We need the lid over the robot's battery, taken off by rental staff to change the pack. Coordinates: x from the centre plane, y forward from the front axle, z from the ground.

It completes the body's outer skin between the front cover, whose edge is at y −244.7 at z 348 and leans 3° to the rear as it rises, and the rear cover. The opening's side edge runs through (y, z) −245, 348; −298, 341; −310, 315; −394, 310; −402, 320; −419, 320. The skin's crest falls from z 389 in front to 360 behind, and its sides stand at x ±149. A raised band 100 wide and 1.4 high on the front cover ends at y −241, just short of the seam.

The hull's sides, at x ±146, have M5 threads at y −355, z 321. The tallest thing beneath is a rod end at x ±101, y −312, z 358. Outdoors, sun and −20 °C; 3,000 a year.

A double-curved skin that must match its neighbours, 3,000 times a year, is a moulding. ASA keeps its colour in the sun. The wall is 3 mm, which leaves about 6 mm over the rod ends.

One M5 screw a side holds the cover. The sides reach down in a tab round each screw, where the wall lies within 0.2 mm of the hull. The screw therefore clamps plastic on steel and doesn't bend the wall. Its head sits in a recess 1 mm deep, with 2 mm of wall under it. Recess and hole face sideways, so the mould needs a slide on each side.

The edges stand 0.6 mm inside the opening. The front edge leans 3°, so that the mould's halves close on a slope and don't scrape. The raised band carries on from the front cover after a 9 mm break at the seam, and narrows to the rear.

The model, in build123d:

```python
"""Battery cover."""

import math
from functools import cache
from build123d import *

SIDES = (1, -1)  # right, left
WALL = 3  # moulded shells
CLEAR = {3: 3.4, 4: 4.5, 5: 5.5, 6: 6.6, 8: 9, 10: 11}  # clearance holes, ISO 273
SEAM = 0.6  # between neighbouring shells
ROOT_R = 1.2  # where moulded walls meet and there is no room for half a wall
SHUT_OFF = 3  # degrees by which an edge leans where a mould's halves shut on each other
SHELL_X, SHELL_Z, SHELL_TAIL, SHELL_CORNER, SHELL_DRAFT, SHELL_BEVEL = 149.8, 256, -499, 75, 0.55, 13
CREST, CROWN_ALONG, CROWN_ACROSS = (15, 406), 2050, 440
NOSE = [(28, 440), (33, 287), (74, 256), (82, 200), (200, 200), (200, 440)]
ARCH_PLAN, ARCH_Z, ARCH_LEAN = [(-140, 44), (-82, -24), (82, -24), (140, 44), (140, 200), (-140, 200)], 380, 38
COVER_Y = (-419, -245)
COVER_EDGE = [(-230, 460), (-230, 350), (-298, 341, 6), (-310, 315, 6), (-394, 310, 6), (-402, 320, 4), (COVER_Y[0], 320), (COVER_Y[0] - 5, 460)]
COVER_SCREW, COVER_RECESS, COVER_RECESS_DEPTH = (-355, 321), [(-388, 314, 3), (-322, 315, 3), (-314, 330, 3), (-388, 326.5, 3)], 1
SPINE_H = 1.4
COVER_SPINE = [(50, COVER_Y[1] - 5, 2), (33, COVER_Y[0] + 4, 2)]
STOP_Y = -461
STOP_Z = 337
STOP_W = 62
STOP_L = 66
FINGER_Y = -481
FINGER_Z = 309
ADD, CUT, KEEP = Mode.ADD, Mode.SUBTRACT, Mode.INTERSECT
WAY = {"x": Vector(1, 0, 0), "y": Vector(0, 1, 0), "z": Vector(0, 0, 1)}


def tan(degrees):
    return math.tan(math.radians(degrees))


def spot(axis, level, p):
    return Vector(*{"x": (level, p[0], p[1]), "y": (p[0], level, p[1]), "z": (p[0], p[1], level)}[axis])


def rect(u0, u1, v0, v1, r=0):
    return [(u0, v0, r), (u1, v0, r), (u1, v1, r), (u0, v1, r)]


def flipped(corners, side=-1):
    return [(side * p[0], *p[1:]) for p in corners]


def whole(half):
    return [*half, *flipped(half)[::-1]]


def bends_of(corners):
    """Each corner with the directions in and out, the angle turned there, and its radius."""
    points = [Vector(*p[:2]) for p in corners]
    for k, p in enumerate(points):
        a, b = (p - points[k - 1]).normalized(), (points[(k + 1) % len(points)] - p).normalized()
        yield p, a, b, math.atan2(a.cross(b).Z, a.dot(b)), corners[k][2] if len(corners[k]) > 2 else 0


def inset(corners, by):
    """The outline moved inward."""
    hand = math.copysign(1, sum(turn for *_, turn, _ in bends_of(corners)))
    out = []
    for p, a, b, turn, r in bends_of(corners):
        q = p + Vector(-a.Y - b.Y, a.X + b.X) * (hand * by / (1 + a.dot(b)))
        out.append((q.X, q.Y, r and max(r - by * math.copysign(1, turn * hand), 0.4)))
    return out


def outline(axis, level, corners):
    """A sketch face from corners."""
    arcs = []
    for p, a, b, turn, r in bends_of(corners):
        reach = r * abs(math.tan(turn / 2))
        middle = p + (b - a).normalized() * (r / math.cos(turn / 2) - r) if reach else p
        arcs.append([spot(axis, level, tuple(q)) for q in (p - a * reach, middle, p + b * reach)])
    edges = []
    for arc, after in zip(arcs, arcs[1:] + arcs[:1]):
        if (arc[2] - arc[0]).length > 1e-6:
            edges.append(Edge.make_three_point_arc(*arc))
        if (after[0] - arc[2]).length > 1e-6:
            edges.append(Edge.make_line(arc[2], after[0]))
    return Face(Wire(edges))


def prism(axis, start, end, corners, draft=0):
    """An outline extruded from start to end; with draft (degrees) it narrows on the way."""
    face = outline(axis, start, corners)
    if not draft:
        return Solid.extrude(face, WAY[axis] * (end - start))
    loft = Solid.make_loft([face.outer_wire(), outline(axis, end, inset(corners, abs(end - start) * tan(draft))).outer_wire()], True)
    flat = lambda side: side.geom_type == GeomType.BSPLINE and side.is_planar
    return Solid(Shell([Face(Wire.make_polygon([edge @ 0 for edge in side.outer_wire().order_edges()])) if flat(side) else side for side in loft.faces()]))


def pad(axis, start, end, corners, draft=0, mode=ADD):
    add(prism(axis, start, end, corners, draft), mode=mode)


def pocket(axis, start, end, corners, draft=0):
    pad(axis, start, end, corners, draft, CUT)


def rod(axis, start, end, d, at=(0, 0), draft=0):
    base, length = Plane(spot(axis, start, at), z_dir=WAY[axis] * (end - start)), abs(end - start)
    return Solid.make_cone(d / 2, d / 2 - length * tan(draft), length, base) if draft else Solid.make_cylinder(d / 2, length, base)


def boss(axis, start, end, d, spots=((0, 0),), draft=0, mode=ADD):
    add([rod(axis, start, end, d, p, draft) for p in spots], mode=mode)


def holes(axis, start, end, d, spots=((0, 0),), draft=0):
    boss(axis, start, end, d, spots, draft, CUT)


def behind(point, normal, reach=1500):
    """All that lies behind a plane."""
    return Plane(point, z_dir=normal).location * Solid.make_box(2 * reach, 2 * reach, reach, Plane((-reach, -reach, -reach)))


def rounded(solid, radius, axis, level):
    """A solid whose edges are rounded where they lie at one level."""
    return solid.fillet(radius, edges_at(solid, axis, level))


def edges_at(shape, axis, level):
    return shape.edges().filter_by(lambda edge: all(abs((edge @ t).dot(WAY[axis]) - level) < 1e-3 for t in (0, 0.5, 1)))


def stop_recess(depth):
    """Two pockets in the rear cover, for the emergency stop's paddle and for a finger behind it. They don't reach this cover."""
    pockets = ((STOP_Z, STOP_W / 2 + 1.5, STOP_Y + STOP_L / 2 + 1.5, 8), (FINGER_Z, STOP_W / 2 + 2, FINGER_Y, 2))
    rooms = {floor - depth: prism("z", floor - depth, 400, inset(rect(-half, half, -540, front, r), -depth), -1) for floor, half, front, r in pockets}
    return [rounded(room, ROOT_R + depth, "z", floor) if depth >= 0 else room for floor, room in rooms.items()]


@cache
def lid_body(depth):
    """The base's outer body: crowned both ways, with a bevel round the shoulder, a scooped nose and a seat for the stop paddle."""
    plan = [(SHELL_X, 140), (SHELL_X, SHELL_TAIL, SHELL_CORNER), (-SHELL_X, SHELL_TAIL, SHELL_CORNER), (-SHELL_X, 140)]
    top, hub = CREST[1] - depth, Vector(0, CREST[0], CREST[1] - CROWN_ALONG)
    edge = top - (CROWN_ACROSS - depth) + math.sqrt((CROWN_ACROSS - depth) ** 2 - 170 ** 2)
    arc = Edge.make_bezier((-170, CREST[0], edge), (0, CREST[0], 2 * top - edge), (170, CREST[0], edge))
    section = Face(Wire([arc, *Wire.make_polygon([(170, CREST[0], edge), (170, CREST[0], 100), (-170, CREST[0], 100), (-170, CREST[0], edge)], False).edges()]))
    with BuildPart() as lid:
        pad("z", SHELL_Z - 40, 440, inset(plan, depth - 40 * tan(SHELL_DRAFT)), SHELL_DRAFT)
        revolve(section.rotate(Axis(hub, (1, 0, 0)), -6), Axis(hub, (1, 0, 0)), 24, mode=KEEP)
        roof = max(lid.faces(), key=lambda f: f.center().Z)
        chamfer([e for e in roof.edges() if e.center().Y < 100], SHELL_BEVEL - 0.35 * depth)
        pocket("x", -200, 200, inset(NOSE, -depth))
        pocket("z", ARCH_Z - 8, 420, inset(ARCH_PLAN, 8 * tan(ARCH_LEAN) - depth * math.hypot(1, tan(ARCH_LEAN))), -ARCH_LEAN)
        add(stop_recess(depth), mode=CUT)
        if depth == WALL:
            fillet(lid.edges(Select.NEW), ROOT_R)
    return lid.part


def cover_region(grow):
    return prism("x", -300, 300, inset(COVER_EDGE, -grow))


def shell_parting(sign):
    """What lies ahead of (1) or behind (-1) the seam between the two shells."""
    return behind((0, COVER_Y[1] - sign * SEAM / 2, 348), (0, -sign, -sign * tan(SHUT_OFF)))


COVER_SEAT_X = SHELL_X - (COVER_SCREW[1] - SHELL_Z) * tan(SHELL_DRAFT) - COVER_RECESS_DEPTH


def cover_recess(side):
    return prism("x", side * COVER_SEAT_X, side * (SHELL_X + 20), COVER_RECESS, -3)


with BuildPart() as spine:
    pad("z", 340, 420, whole(COVER_SPINE))
    add(lid_body(-SPINE_H), mode=KEEP)
with BuildPart() as cover:
    add([lid_body(0), spine.part])
    add(cover_region(-SEAM), mode=KEEP)
    add([lid_body(WALL), shell_parting(1)], mode=CUT)
    add([cover_recess(s) for s in SIDES], mode=CUT)
    holes("x", -160, 160, CLEAR[5], [COVER_SCREW])

result = cover.part
```
